When a walking robot loses power its legs fold, and each knee needs a soft stop. The stop sits in a groove in a servo's nylon case, 21 mm wide and 1.5 mm deep, at the end nearest the knee. An empty socket stands in the middle of the groove, 6.8 mm from that end. The part that arrives is the flat edge of the lower leg's head, 5.5 mm thick, about 33 mm from the knee's axis. It should touch at 137 degrees of bend. There it lies at 29 degrees to the groove's floor, 6.4 mm above it at the groove's end and rising away from that end. Metal would meet at 142 degrees. The leg rests on the stop with about 20 N, and the servo may press it with about 75 N. Indoors; 30 a year, 6 to a robot.

From first touch to metal there are 5 degrees, which at 33 mm is 2.9 mm of travel. Natural rubber of 60 Shore A suits that: soft enough to give, and firm enough to hold the leg off the metal.

A square block would meet the head with one corner and wear there. I slope the top at 29 degrees, so the head's edge lies flat on it from the first touch. The profile is 6.5 mm long, 6.4 mm high at the groove's end and 10.0 mm at the other. That length leaves 0.3 mm to the socket. About 45 mm² are in contact, so the resting leg presses with 0.4 MPa and the servo with 1.7.

The profile is cut by water jet through 10 mm sheet, and the sheet's thickness becomes the buffer's width. A laser would char the base that takes the glue. It's glued to the groove's floor by its flat base, with room on both sides in the 21 mm groove. The two upper edges are rounded to 0.5 mm.

The part in CadQuery (millimetres):

```python
"""Knee buffer."""

from math import radians, tan
import cadquery as cq

KNEE_BUFFER_L, KNEE_BUFFER_W, KNEE_BUFFER_H, KNEE_BUFFER_SLOPE = 6.5, 10, 6.4, 29  # its face lies flat on the head's edge

far = KNEE_BUFFER_H + KNEE_BUFFER_L * tan(radians(KNEE_BUFFER_SLOPE))
buffer = (
    cq.Workplane("XY")
    .polyline([(0, 0), (KNEE_BUFFER_L, 0), (KNEE_BUFFER_L, far), (0, KNEE_BUFFER_H)])
    .close()
    .extrude(KNEE_BUFFER_W)
    .edges("|Z and (not <Y)")
    .fillet(0.5)
)

result = buffer
```
